Two sensor leads, each 0.8 mm thick, pass side by side through a cast plate inside a motor. The edge of the hole would chafe them in time, because the motor vibrates and the plate gets hot, to roughly 100 °C.

The hole is round: 9 mm at the side you can reach, narrowing evenly to 8.1 mm at the far side, through 5 mm of metal. The far side is closed off by then, so everything has to be done from the wide end.

The leads already carry their plug, 6 × 6 × 4 mm, which goes through the hole first. What you design has to go round the leads after that, hold them lightly, and stay in the hole with no other part to keep it there. There is no load beyond the leads' own weight. We need 12,000 a year.

Since the plug is already on, the grommet has to open: it is slit with a knife and laid round the leads. That calls for something soft that also stands the heat, so it is moulded in silicone.

The body copies the hole's taper but is 0.6 mm larger across, 9.6 mm at its wide end. Pushed in from the reachable side, it wedges, and the hole presses the slit shut. A wedge alone could work loose, so a barb follows the 5 mm body. It is 9.5 mm across, springs out behind the 8.1 mm edge and catches by 0.7 mm all round. Its tip narrows to 7.9 mm over 1.5 mm, so it finds the hole and squeezes through.

The bore is 1.36 mm, against 1.6 mm over the two leads, so it grips them lightly. The part is moulded with its wide end at the parting, and the barb strips out of the cavity because silicone gives.

The model, in CadQuery:

```python
"""Lead grommet. Slit with a knife and laid round the thermistor's leads, it wedges in the plate and catches on its far side."""

import math
import cadquery as cq

CAST_STOCK = 0.5  # on each face of the plate, which stays as cast round the hole
PLATE_T = 4
WINDOW_DRAFT = 5
GROMMET_D = 9
GROMMET_GRIP = 0.6
GROMMET_BARB = 0.4
GROMMET_BARB_H = 1.5
GROMMET_L = PLATE_T + 2 * CAST_STOCK
SENSOR_LEAD_D = 0.8
LEAD_SQUEEZE = 0.15


def lean(depth, angle):
    return depth * math.tan(math.radians(angle))


r, waist = (GROMMET_D + GROMMET_GRIP) / 2, (GROMMET_D + GROMMET_GRIP) / 2 - lean(GROMMET_L, WINDOW_DRAFT)
bore, tip = SENSOR_LEAD_D * (1 - LEAD_SQUEEZE), -GROMMET_L - GROMMET_BARB_H
grommet = (
    cq.Workplane("XZ")
    .polyline([(bore, 0), (r, 0), (waist, -GROMMET_L), (waist + GROMMET_BARB, -GROMMET_L), (waist - GROMMET_BARB, tip), (bore, tip)])
    .close()
    .revolve(360, (0, 0, 0), (0, 1, 0))
)

result = grommet
```
